In the brake of a robot's joint, a steel star on the motor shaft is clamped by a spring and must slip evenly when a pin catches it. Below the star a spacer is needed that also serves as its friction face. It stands on the inner ring of a ball bearing, 15 mm in bore with a 0.3 mm chamfer and 17.9 mm outside, and must not touch the outer ring. The star's lower face lies 2.5 mm above that ring. The bearing's carrier has a lip around the bearing, 21 mm in bore and 1 mm high. The shaft is 15.01 mm across. A washer 24 mm across presses on the star, which is wider, with up to 200 N, in the worst case near the washer's outer edge. It runs dry. Six go into each arm, which makes 18,000 a year.

Steel sliding dry on steel could seize, so the spacer is phosphor bronze, turned from bar. Both end faces are ground, so that the slip torque is even round the turn. The lower one matters as much as the one under the star: nothing keys the collar to the shaft, and its foot rubs at a mean radius of 8.3 mm, against 9.8 mm under the star. With equal friction on both, the collar slips on the bearing's ring first and stops with the star, so the slip torque on this side must be worked out with 8.3 mm.

Its shape is a small top hat. The foot is 17.5 mm across and rests on the inner ring alone. At 1.5 mm height it widens to a 24 mm flange, which passes 0.5 mm over the carrier's lip and supports the star as far out as the washer presses. The flange is 1 mm thick, which makes up the 2.5 mm.

Loaded at its edge, the flange bends about the foot: 200 / (2π × 8.75) × 3.25 × 6 / 1² = 71 MPa, which bronze bar bears easily. Spread over the whole face, the pressure is only 200 / 271 = 0.7 MPa, and under the foot, outside the ring's chamfer, 200 / 49 = 4.1 MPa, which bronze also stands in short slips.

The bore is 15.2 mm, so the collar slides on freely and the spring's force reaches the bearing undiminished.

The model, in OpenSCAD:

```openscad
// Friction collar.

$fn = 96;

BEARING_D = 15;
STAR_Z = 2.5;
WASHER_D = 24;

WASHER_BORE = BEARING_D + 0.2;
COLLAR_OUTLINE = [
    [8.75, 0],
    [8.75, STAR_Z - 1],
    [WASHER_D / 2, STAR_Z - 1],
    [WASHER_D / 2, STAR_Z],
    [WASHER_BORE / 2, STAR_Z],
    [WASHER_BORE / 2, 0]
];

module collar() {
    rotate_extrude()
        polygon(COLLAR_OUTLINE);
}

collar();
```
